Two shafts, one inside the other, drive a robot's wrist through its forearm. This is the outer one. Datum: the front face of its only bearing (25 x 47 x 12); distances forward are positive.

Behind the bearing a wheel with a 25 mm bore fills -30 to -12; it has a 5 x 3 x 10 key centred at -23 and is held by a circlip. A 20 x 3 mm seal that runs on the inner shaft sits at -33 to -30. A 28 mm shaft seal runs at 1 to 8.

The inner shaft is 16 mm thick. The forearm's narrowest bore is 34 mm. In front the wrist plugs in blind: a spline with 29 teeth of module 0.8 at 434 to 450, then a 25 mm pilot with an O-ring, up to 473.

Torque peaks at 3.8 N m, speed at 4,860 rpm. 1,500 a year.

Speed matters more than torque. With one bearing behind and the wrist's pilot in front, the free span is about 0.47 m. A tube 30 mm outside and 18 mm inside first bends at about 19,000 rpm, four times what is needed. It leaves 1 mm round the inner shaft and 2 mm to the forearm's bore.

The stock is drawn 42CrMo4 tube with turned ends. A 25 mm seat takes wheel and bearing, with a keyseat and a circlip groove behind the wheel. The step to 28 mm stops the bearing and is also the seal's track. The rear of the bore opens to 20 mm for the inner seal.

In front is a shaped spline socket, then a ground 25 mm bore for the pilot, so the pilot centres and the spline only drives. The bore ends in a 30° funnel, which finds the wrist's input blind and spares its O-ring. Seal track and socket are induction hardened.

The socket is shaped because a broach cannot pass the 18 mm bore behind it. The cutter runs out into a relief at 428 to 432. The tooth spaces reach 25 mm, so a relief only as wide as the socket's 21.8 mm bore would stop the cutter; this one is 25.5 mm wide, which leaves a wall of 2.25 mm.

The model, in build123d:

```python
"""Outer drive shaft. z points forward; the datum, the bearing's front face, is at z = 110."""

import math
from collections import namedtuple
from build123d import *

Round = namedtuple("Round", "start outside inside edge ramps funnel", defaults=((), 0.4, (), False))
Teeth = namedtuple("Teeth", "module count start end shift thinned", defaults=(0, 0.05))
Circlip = namedtuple("Circlip", "d groove thick wide face side", defaults=(0, -1))
Key = namedtuple("Key", "width height length sunk")
Cut = namedtuple("Cut", "kind name way level at d depth above", defaults=(0, 0, 0))
WAYS = {"+X": (1, 0, 0), "-X": (-1, 0, 0), "+Y": (0, 1, 0), "-Y": (0, -1, 0), "+Z": (0, 0, 1), "-Z": (0, 0, -1)}
SHARP = 0
SNUG = 0.01
RAMP_LONG, RAMP_ANGLE = 2.5, 30  # the lead-in over which an O-ring or a seal's lip is pushed
RAMP_HIGH = RAMP_LONG * math.tan(math.radians(RAMP_ANGLE))
CLIP_25 = Circlip(25, 23.9, 1.2, 3)
GROOVE_PLAY = 0.1


def polar(radius, angle, centre=(0, 0)):
    return (centre[0] + radius * math.cos(math.radians(angle)), centre[1] + radius * math.sin(math.radians(angle)))


def tip_d(teeth):
    return teeth.module * (teeth.count + 2 + 2 * teeth.shift)


FOREARM_LENGTH = 795
KEY_LOW = Key(5, 3, 10, 1.7)
BEARINGS = {"6000": (10, 26, 8), "6001": (12, 28, 8), "6005": (25, 47, 12), "6901": (12, 24, 6), "6816": (80, 100, 10),
            "6809": (45, 58, 7), "6806": (30, 42, 7), "6701": (12, 18, 4), "32914": (70, 100, 20)}
OUTER_SHAFT_SEAL = (28, 40, 7)
INNER_SHAFT_SEAL = (14, 20, 3)
WHEEL_5_TEETH = Teeth(1.5, 30, 80, 87)
TUBE_START = 110
SHAFT_BEARING = TUBE_START - BEARINGS["6005"][2]
WHEEL_5 = Round(80, [(tip_d(WHEEL_5_TEETH), 87), (32, SHAFT_BEARING)], [(25, SHAFT_BEARING)])
CROSS_5 = -130
APEX_5 = FOREARM_LENGTH + CROSS_5
OUTER_SPLINE = Teeth(0.8, 29, 544, 560, 0, 0.02)
OUTER_PILOT = Circlip(25, 22.6, 1.9, 0, 577)
OUTER_END = 582
SPLINE_LEAD = 2  # how far a socket's teeth run on past the end of the spline in it
SOCKET_RELIEF = 25.5  # wider than the socket's tooth spaces, so that the shaper's cutter can run out behind them
OUTER_SHAFT = Round(76.5, [(25 + SNUG, TUBE_START), (OUTER_SHAFT_SEAL[0], 122), (30, OUTER_END)],
                    [(INNER_SHAFT_SEAL[1], 80), (18, OUTER_SPLINE.start - 6), (SOCKET_RELIEF, OUTER_SPLINE.start - SPLINE_LEAD), (21.8, OUTER_SPLINE.end + 1), (OUTER_PILOT.d, OUTER_END)], funnel=True)
OUTER_CLIP = CLIP_25._replace(face=WHEEL_5.start)
OUTER_KEYS = (87, APEX_5 - 31.5)


def plane(way, level):
    """The plane square to an axis, on which a sketch's two coordinates are the other two axes in their order."""
    return {"X": Plane.YZ.offset(level), "Y": Plane.XZ.offset(-level), "Z": Plane.XY.offset(level)}[way[-1]]


def outline(points, radius=0):
    """A polygon; a point's third number is its own corner radius."""
    with BuildSketch() as sketch:
        with BuildLine():
            Polyline([p[:2] for p in points], close=True)
        make_face()
        for p in points:
            if r := (p[2] if len(p) > 2 else radius):
                fillet(sketch.vertices().sort_by_distance((*p[:2], 0))[0], r)
    return sketch.sketch


def pad(sketch, way, level, to, taper=0, mode=Mode.ADD):
    """Extrudes a sketch from one coordinate of an axis to another."""
    along = Vector(WAYS["+" + way[-1]]) * math.copysign(1, to - level)
    faces = [f if f.normal_at().dot(along) > 0 else -f for f in (plane(way, level) * sketch).faces()]
    return extrude(faces, abs(to - level), taper=taper, mode=mode)


def spin(points, place=Location(), mode=Mode.ADD):
    """Revolves (radius, z) points about the z of a place."""
    return revolve((place * (Plane.XZ * outline(points))).faces(), Axis.Z.located(place), mode=mode)


def profile(piece):
    """The half section of a Round, its outside edges chamfered."""
    def steps(rows):
        ends = [piece.start] + [z for _, z in rows]
        return [(d / 2, z) for k, (d, _) in enumerate(rows) for z in ends[k:k + 2]]

    corners = steps(piece.outside) + steps(piece.inside or [(0, piece.outside[-1][1])])[::-1]
    ramped = [corners[2 * k] for k in piece.ramps]
    points = []
    for a, b, c in zip(corners[-1:] + corners, corners, corners[1:] + corners[:1]):
        convex = (b[0] - a[0]) * (c[1] - b[1]) - (b[1] - a[1]) * (c[0] - b[0]) > 0
        if b in ramped:
            points += [(b[0] - RAMP_HIGH, b[1]), (b[0], b[1] + RAMP_LONG)]
        elif piece.funnel and b == corners[2 * len(piece.outside)]:
            points += [(b[0] + RAMP_HIGH, b[1]), (b[0], b[1] - RAMP_LONG)]
        elif convex and b[0] and piece.edge and min(math.dist(a, b), math.dist(b, c)) > 2 * piece.edge:
            points += [tuple(b[i] + (p[i] - b[i]) * piece.edge / math.dist(p, b) for i in (0, 1)) for p in (a, c)]
        else:
            points.append(b)
    return points


def flank(module, count, shift, backlash):
    """One side of an involute tooth gap that lies along x: its root, then three points up to beyond the tip."""
    pitch, angle = module * count / 2, math.radians(20)
    base, root, top = pitch * math.cos(angle), pitch + module * (shift - 1.25), pitch + module * (shift + 1.1)

    def half_gap(r):
        roll = math.acos(min(base / r, 1))
        return math.degrees((math.pi / 2 - 2 * shift * math.tan(angle) + backlash / module) / count - math.tan(angle) + angle + math.tan(roll) - roll)

    low = max(base, root + 0.1 * module)
    return [polar(r, half_gap(r)) for r in (root, low, (low + top) / 2, top)]


def cut_teeth(teeth):
    """Spur teeth, the first on +x."""
    side = [Vector(p) for p in flank(teeth.module, teeth.count, teeth.shift, teeth.thinned)]
    gap = [Vector(p.X, -p.Y) for p in side[::-1]] + side
    gaps = [[p.rotate(Axis.Z, (k + 0.5) * 360 / teeth.count) for p in gap] for k in range(teeth.count)]
    edges = []
    for p, after in zip(gaps, gaps[1:] + gaps[:1]):
        edges += [Edge.make_three_point_arc(*p[:3]), *(Edge.make_line(p[i], p[i + 1]) for i in (2, 3, 4)), Edge.make_three_point_arc(*p[5:]), Edge.make_line(p[7], after[0])]
    around = Face(Wire.make_circle(tip_d(teeth) / 2 + teeth.module), [Wire(edges)])
    extrude(Pos(0, 0, teeth.start) * around, teeth.end - teeth.start, dir=(0, 0, 1), mode=Mode.SUBTRACT, clean=False)


def spline_socket(teeth):
    """The corners of a socket that fits these teeth."""
    side = [Vector(p) for p in flank(teeth.module, teeth.count, teeth.shift, -teeth.thinned)[1:]]
    gap = [Vector(p.X, -p.Y) for p in side[::-1]] + side
    return [tuple(p.rotate(Axis.Z, (k + 0.5) * 360 / teeth.count))[:2] for k in range(teeth.count) for p in gap]


def key_outline(key, middle=0):
    with BuildSketch() as sketch:
        with Locations((0, middle)):
            SlotOverall(key.length, key.width, rotation=90)
    return sketch.sketch


def keyseat(shaft, key, middle):
    return Cut("keyseat", "keyseat", "+X", shaft / 2 - key.sunk, [(0, middle)], key.width, key.length, key.sunk + 0.5)


def cut_keyseats(*cuts):
    for cut in cuts:
        pad(key_outline(Key(cut.d, 0, cut.depth, 0), cut.at[0][1]), "X", cut.level, cut.level + cut.above, mode=Mode.SUBTRACT)


def groove_ends(clip):
    return sorted((clip.face, clip.face + clip.side * (clip.thick + GROOVE_PLAY)))


def cut_grooves(*clips):
    for clip in clips:
        (start, end), (small, large) = groove_ends(clip), sorted((clip.groove, 2 * clip.d - clip.groove))
        spin(profile(Round(start, [(large, end)], [(small, end)], SHARP)), mode=Mode.SUBTRACT)


OUTER_SEATS = [keyseat(25, KEY_LOW, z) for z in OUTER_KEYS]
blank = OUTER_SHAFT
keyseats = OUTER_SEATS[:1]
clips = [OUTER_CLIP]
spline = None
socket = OUTER_SPLINE

with BuildPart() as part:
    spin(profile(blank))
    cut_grooves(*clips)
    cut_keyseats(*keyseats)
    if spline:
        cut_teeth(spline)
    if socket:
        pad(outline(spline_socket(socket)), "Z", socket.start - SPLINE_LEAD - 1, blank.outside[-1][1], mode=Mode.SUBTRACT)  # the cut ends in the relief

result = part.part
```
